This pedestal carries one end of a test table's swinging frames, and all cables enter through it. Four a year, indoors. Datum: the middle of its top, 950 mm above its resin bedding; x points outward, y across.

- **Top:** a bearing head with a 496 × 910 mm foot (502 with its end cover) on a 5 mm shim, 16 M20 (eight at 64 pitch along y ±422) and 16 mm dowels at y ±415. Cables rise through its 260 × 300 opening.
- **Bed:** 16 M20 round a 711 × 1,105 rectangle centred on x −59, pitches 237 and 221; 16 mm dowels at x −60, y ±552; a 150 mm cable hole at x 99. The bed ends at x 359.
- **Load:** 20 kN down, 9 kN of it at x −428; 1.6 kN m of motor reaction about x.
- **Outer end:** 12 M16 × 1.5 glands; a 185 × 245 panel, M6 at 160 × 220, with a 90 × 165 plug.
- **Alignment:** M8 threads for the head's aligning jacks near the top, on the outer end and both sides, closed by screws afterwards.

Technicians must reach the cables inside.

The frames' 9 kN hangs 428 mm inboard of the middle, so the pedestal leans that way. Its inner face runs from x −251 at the top to −371 at the foot, and the foot flange reaches −441. The load therefore stays over the foot.

It is a sand casting in iron: stiff, damped, and affordable from one pattern at four a year. The box is open underneath, with 28 mm walls and 1.1° of draft on the outer end. Only foot, top, holes, the seats of the foot's screws and the flats at the jacks' threads are machined.

- The roof is 55 mm thick, because the blind M20 holes run 46 mm deep.
- The foot is 40 mm thick, with its screws outside the box, where a socket reaches them. Cast skin is an uneven seat for the heads of these 16 M20 screws, and an uneven seat bends a screw. Each hole therefore has a back-faced seat, 36 mm across and 1 mm deep; a 30 mm head that sits 1 mm off the middle of its 22 mm hole needs 32 mm.
- A 135 × 195 mm window passes the plug and leaves the panel 25 mm of overlap all round, from inside.
- A 300 × 260 mm hatch in the back gives access to the cables.
- Each jack's thread has a milled flat 16 mm wide, so that the closing screw's head doesn't bear on cast skin.

The model, in CadQuery:

```python
"""Entry pedestal. z = 0 lies under its foot, 950 mm below the middle of its top."""

import math
import cadquery as cq

THREAD_PITCH = {6: 1, 8: 1.25, 20: 2.5}
CLEARANCE = {20: 22}
DRAFT = 1.1  # degrees, on all sand castings
SLOPE = math.tan(math.radians(DRAFT))
CAST_R = 6  # in the floors of cast pockets
DRILL_POINT = 0.3  # times the drill
FITTING_T = 5  # nominal thickness of a shim that is ground to suit


def row(count, step, middle=0):
    return [middle + step * (k - (count - 1) / 2) for k in range(count)]


def grid(xs, ys):
    return [(x, y) for x in xs for y in ys]


def both(value):
    return (-value, value)


LONG_RIBS = (205, 552)
PEDESTAL_H = 950
TOP_L, TOP_W = 502, 910
FOOT_X, FOOT_L, FOOT_W, FOOT_T = -60, 762, 1190, 40
BASE_INNER, BASE_W, PEDESTAL_R = -371, 1030, 8
PEDESTAL_WALL, PEDESTAL_ROOF, DUCT = 28, 55, (260, 300)
COLUMN_H = PEDESTAL_H - FOOT_T
FOOT_SCREW_X, FOOT_SCREW_Y = row(4, 237, FOOT_X + 1), row(6, 221)
FOOT_SCREWS = grid(FOOT_SCREW_X, FOOT_SCREW_Y[::5]) + grid(FOOT_SCREW_X[::3], FOOT_SCREW_Y[1:5])
FOOT_SEAT = (36, 1)  # back-faced under each foot screw's head: diameter and depth
FOOT_DOWELS = grid([FOOT_X], both(LONG_RIBS[1]))
DOWEL_D = 16
END_FACE = cq.Plane((TOP_L / 2, 0, PEDESTAL_H), xDir=(SLOPE, 0, -1), normal=(1, 0, SLOPE))  # x runs down the face
BACK_FACE = cq.Plane((0, -TOP_W / 2, PEDESTAL_H), xDir=(-1, 0, 0), normal=(0, -1, (BASE_W - TOP_W) / 2 / COLUMN_H))
JACK_DROP = 20  # holes for the heads' aligning jacks, closed by screws
JACK_SEAT, JACK_SEAT_R, JACK_SEAT_INSET = 16, 10, 1  # a milled flat under each head: its side, the radius of its run-out, and how far it lies inside the top's edge
END_SEAT_X, SIDE_SEAT_Y = TOP_L / 2 - JACK_SEAT_INSET, TOP_W / 2 - JACK_SEAT_INSET
END_SEATS = cq.Plane((END_SEAT_X, 0, PEDESTAL_H), xDir=(0, -1, 0), normal=(1, 0, 0))
SIDE_SEATS = [cq.Plane((0, side * SIDE_SEAT_Y, PEDESTAL_H), xDir=(side, 0, 0), normal=(0, side, 0)) for side in (-1, 1)]
END_JACKS, SIDE_JACKS = row(5, 80), row(5, 62)
WINDOW_AT, WINDOW = (713, -170), (135, 195)
GLAND_THREAD, GLAND_SPOTS = 16, grid(row(3, 38, 727), row(4, 50, 240))
PANEL_T = 6
PANEL_SCREWS = grid(both(80), both(110))
HATCH_AT, HATCH, HATCH_COVER_T = (0, 680), (300, 260), 3  # in the back, the -y side
HATCH_SCREWS = grid(both(170), row(3, 150))
HEAD_FLANGE = 47
HEAD_SCREWS = grid(row(8, 64), both(422))
HEAD_DOWELS = grid([0], both(415))


def rounded(length, width, radius):
    return cq.Sketch().rect(length, width).vertices().fillet(radius)


def tapped(workplane, spots, m, length, grip=0):
    """Blind tapped holes for screws of a thread and length that clamp the grip."""
    pitch = THREAD_PITCH[m]
    depth = math.ceil(length - grip + 2 * pitch)
    drill = math.ceil((m - pitch) * 10 - 1e-6) / 10
    drilled = depth + 3 * pitch
    hole = (
        cq.Workplane("XZ")
        .polyline([
            (0, 0), (m / 2, 0), (m / 2, -depth), (drill / 2, -depth),
            (drill / 2, -drilled), (0, -drilled - DRILL_POINT * drill),
        ])
        .close()
        .revolve(360, (0, 0, 0), (0, 1, 0))
        .val()
    )
    return workplane.pushPoints(spots).eachpoint(lambda loc: hole.moved(loc), useLocalCoordinates=True)


def column(low, high, wall=0):
    """The tapered box between two heights, or the room inside its walls."""
    side, end = [], []
    for z, turn in ((low, 1), (high, -1)):
        down = PEDESTAL_H - z
        inner, outer = -TOP_L / 2 + (BASE_INNER + TOP_L / 2) * down / COLUMN_H + wall, TOP_L / 2 + down * SLOPE - wall
        half = (TOP_W + (BASE_W - TOP_W) * down / COLUMN_H) / 2 - wall
        side += [(inner, z), (outer, z)][::turn]
        end += [(-half, z), (half, z)][::turn]
    return (
        cq.Workplane("XZ").polyline(side).close().extrude(FOOT_W, both=True)
        .intersect(cq.Workplane("YZ").polyline(end).close().extrude(FOOT_W, both=True))
        .edges("not #Z").fillet(PEDESTAL_R)
    )


# Foot and column
pedestal = (
    cq.Workplane("XY", origin=(FOOT_X, 0, 0))
    .placeSketch(rounded(FOOT_L, FOOT_W, PEDESTAL_R))
    .extrude(FOOT_T, taper=DRAFT)
    .union(column(FOOT_T, PEDESTAL_H))
    .edges(cq.selectors.BoxSelector(
        (BASE_INNER - 20, -BASE_W / 2 - 20, FOOT_T - 1),
        (TOP_L / 2 + 40, BASE_W / 2 + 20, FOOT_T + 1),
    ))
    .fillet(CAST_R)
)

# Hollow, duct, window and hatch
room = column(-10, PEDESTAL_H - PEDESTAL_ROOF, PEDESTAL_WALL).faces(">Z").edges().fillet(CAST_R)
duct = (
    cq.Workplane("XY", origin=(0, 0, PEDESTAL_H + 10))
    .placeSketch(rounded(*DUCT, 30))
    .extrude(-PEDESTAL_ROOF - 20)
)
window = (
    cq.Workplane(END_FACE).workplane(offset=5).center(*WINDOW_AT)
    .placeSketch(rounded(*WINDOW, 8))
    .extrude(-PEDESTAL_WALL - 10)
)
hatch = (
    cq.Workplane(BACK_FACE).workplane(offset=2).center(*HATCH_AT)
    .placeSketch(rounded(*HATCH, 20))
    .extrude(-PEDESTAL_WALL - 4)
)
pedestal = pedestal.cut(room).cut(duct).cut(window).cut(hatch)

# Milled flats under the jack screws' heads
jack_level = cq.Workplane("XY", origin=(0, 0, PEDESTAL_H - JACK_DROP))
slot = (JACK_SEAT + 2 * JACK_SEAT_R, 2 * JACK_SEAT_R)
end_flats = (
    jack_level.pushPoints(grid([END_SEAT_X + JACK_SEAT_R], END_JACKS))
    .slot2D(*slot, 90)
    .extrude(JACK_SEAT / 2, both=True)
)
pedestal = pedestal.cut(end_flats)
side_flats = (
    cq.Workplane("XY", origin=(0, 0, PEDESTAL_H - JACK_DROP))
    .pushPoints(grid(SIDE_JACKS, both(SIDE_SEAT_Y + JACK_SEAT_R)))
    .slot2D(*slot)
    .extrude(JACK_SEAT / 2, both=True)
)
pedestal = pedestal.cut(side_flats)

# Plain and reamed holes, and the glands' through threads
for plane, spots, diameter, depth in (
    (cq.Plane((0, 0, FOOT_T)), FOOT_SCREWS, CLEARANCE[20], FOOT_T),
    (cq.Plane((0, 0, FOOT_T)), FOOT_SCREWS, *FOOT_SEAT),
    (cq.Plane((0, 0, FOOT_T)), FOOT_DOWELS, DOWEL_D, FOOT_T),
    (cq.Plane((0, 0, PEDESTAL_H)), HEAD_DOWELS, DOWEL_D, PEDESTAL_ROOF),
    (END_FACE, GLAND_SPOTS, GLAND_THREAD, PEDESTAL_WALL + 1),
):
    pedestal = pedestal.cut(cq.Workplane(plane).pushPoints(spots).circle(diameter / 2).extrude(-depth))

# Blind tapped holes
top = cq.Workplane("XY", origin=(0, 0, PEDESTAL_H))
pedestal = pedestal.cut(tapped(top, HEAD_SCREWS, 20, 80, HEAD_FLANGE + FITTING_T))
pedestal = pedestal.cut(tapped(cq.Workplane(END_SEATS), grid(END_JACKS, [JACK_DROP]), 8, 10))
for seats in SIDE_SEATS:
    pedestal = pedestal.cut(tapped(cq.Workplane(seats), grid(SIDE_JACKS, [JACK_DROP]), 8, 10))
panel_face = (
    cq.Workplane(END_FACE).center(*WINDOW_AT)
    .workplane(offset=-PEDESTAL_WALL)
    .workplane(invert=True)
)
pedestal = pedestal.cut(tapped(panel_face, PANEL_SCREWS, 6, 16, PANEL_T))
hatch_face = cq.Workplane(BACK_FACE).center(*HATCH_AT)
pedestal = pedestal.cut(tapped(hatch_face, HATCH_SCREWS, 6, 16, HATCH_COVER_T))

result = pedestal
```
